This part closes the top, both sides and the rear seam of a 1U rack switch. Positions are from the centre plane (x), the front face (y) and the underside (z), in mm.

- The tray below is 440 wide outside, its top at z 41.7 and its rear wall at y 478. Conductive seals on top and behind work at a gap of 1.0.
- Tray threads: M3 at y 30, 240, 450, z 8 on each side; M3 in the rear wall at x -167, -42.5, 22.5, 147, and in corner tabs right behind it at x ±212, all at z 33.
- Rack ears lie flat on the sides back to y 50. M4 screws pass at y 17.5 and 42.5, z 9.35 and 34.35, and for rails at y 120, 230, 340, 450, z 21.85.
- A bezel ends at y 12.
- Support posts inside reach z 42.6.
- Rack space: 44.45 high, 450 wide including 2 mm ears.
- It goes on by sliding 6 mm forward. Three hooks, 40 wide and made apart, are spot-welded under the top at x 0 and ±110, their feet at y 25 to 37. They slide under the tray's front ledge and hold the top down on the front seal.
- Yearly need: 20,000.

A folded sheet does all of this in one piece, but for the hooks that hold its front down: 1.0 mm galvanised DX51D, stamped, folded and painted outside. The top's inner face lies at z 42.7, 1.0 mm over the tray, and the whole stands 43.7 mm high.

The front side screws sit under the ears, so all six side holes are countersunk to 6 mm and the heads end flush. The M4 screws of ears and rails pass through plain 5 mm holes into the tray.

At the rear a 6 mm lip holds the seal, and six 13 mm tabs reach down to the screws. Each tab has a dimple 1 mm deep that bears on the tray's wall. It sets the seal's gap whatever the torque, and it sinks a 1 mm screw head flush with the rear face. The front edge stops at y 12.2, 0.2 mm behind the bezel.

The part in CadQuery (millimetres):

```python
"""Cover."""

import cadquery as cq

WIDTH, DEPTH, HEIGHT = 442, 480, 43.7
MID, SIDES = HEIGHT / 2, (-1, 1)
T = 1
R = 0.8
BEZEL_DEPTH = 12
SEAM = 0.2
GASKET_GAP = 1  # between tray and cover, over the ledges and behind the rear wall
LIP = 6
CORNER_Z = 3
COVER_SCREWS = [(y, 8) for y in (30, 240, 450)]
REAR_Z, LIP_TAB, DIMPLE_D, DIMPLE_HOLE = 33, 13, 7, 3.4  # screws in dimpled tabs of the lip
WALL_SCREWS = [(x, REAR_Z) for x in (-167, -42.5, 22.5, 147)]  # beside both power sockets and between the fans
CORNER_SCREWS = [(s * 212, REAR_Z) for s in SIDES]  # through lip, rear wall and corner tab
REAR_SCREWS = WALL_SCREWS + CORNER_SCREWS
EAR_SCREWS = [(y, MID + dz) for y in (17.5, 42.5) for dz in (-12.5, 12.5)]
RAIL_HOLES = [(120 + 110 * i, MID) for i in range(4)]
CSK_D = 6
CSK_HOLE = 4.8
NUT_CLEAR = 5


def facing_front(y):
    """A workplane with x and z as its axes; it looks toward the front."""
    return cq.Workplane("XZ", origin=(0, y, 0))


def on_side(body, side, points):
    """Places on a side wall of the body, z pointing outward."""
    plane = cq.Plane(origin=(side * WIDTH / 2, 0, 0), xDir=(0, side, 0), normal=(side, 0, 0))
    return body.copyWorkplane(cq.Workplane(plane)).pushPoints([(side * y, z) for y, z in points])


def rounded(width, ys, zs, edges, r):
    """Block centred in x between two y and two z, with the chosen edges rounded."""
    return (
        cq.Workplane(origin=(0, ys[0], zs[0]))
        .box(width, ys[1] - ys[0], zs[1] - zs[0], centered=(True, False, False))
        .edges(edges)
        .fillet(r)
    )


def dimples(y):
    """Cones at the rear screws, narrowing toward the front from y."""
    cone = cq.Solid.makeCone(DIMPLE_D / 2 + GASKET_GAP, DIMPLE_D / 2, GASKET_GAP)
    return facing_front(y).pushPoints(REAR_SCREWS).eachpoint(lambda loc: cone.moved(loc), useLocalCoordinates=True)


bend = T + R
x, half = WIDTH / 2 - T / 2, WIDTH / 2 - bend

# top and side walls
ys = (BEZEL_DEPTH + SEAM, DEPTH - bend)
cover = rounded(WIDTH, ys, (0, HEIGHT), "|Y and >Z", bend).cut(
    rounded(WIDTH - 2 * T, ys, (0, HEIGHT - T), "|Y and >Z", R)
)

# rear lip
y, z = DEPTH - LIP, HEIGHT - LIP
lip = rounded(2 * half, (y, DEPTH), (z, HEIGHT), ">Y and >Z", bend).cut(
    rounded(2 * half, (y, DEPTH - T), (z, HEIGHT - T), ">Y and >Z", R)
)
cover = cover.union(lip)

for s in SIDES:
    cover = cover.union(
        cq.Workplane(origin=(s * x, DEPTH - bend, 0)).box(
            T, bend, HEIGHT - CORNER_Z, centered=(True, False, False)
        )
    )
cover = cover.union(facing_front(DEPTH).pushPoints(REAR_SCREWS).rect(LIP_TAB, LIP_TAB).extrude(T))

# dimples that bear on the rear wall and sink the screws' heads
cover = cover.union(dimples(DEPTH - T)).cut(dimples(DEPTH))
cover = cover.cut(facing_front(DEPTH).pushPoints(REAR_SCREWS).circle(DIMPLE_HOLE / 2).extrude(2 * T))

for side in SIDES:
    cover = on_side(cover, side, COVER_SCREWS).cskHole(CSK_HOLE, CSK_D, 90, depth=T)
    cover = on_side(cover, side, EAR_SCREWS + RAIL_HOLES).hole(NUT_CLEAR, T)

result = cover
```
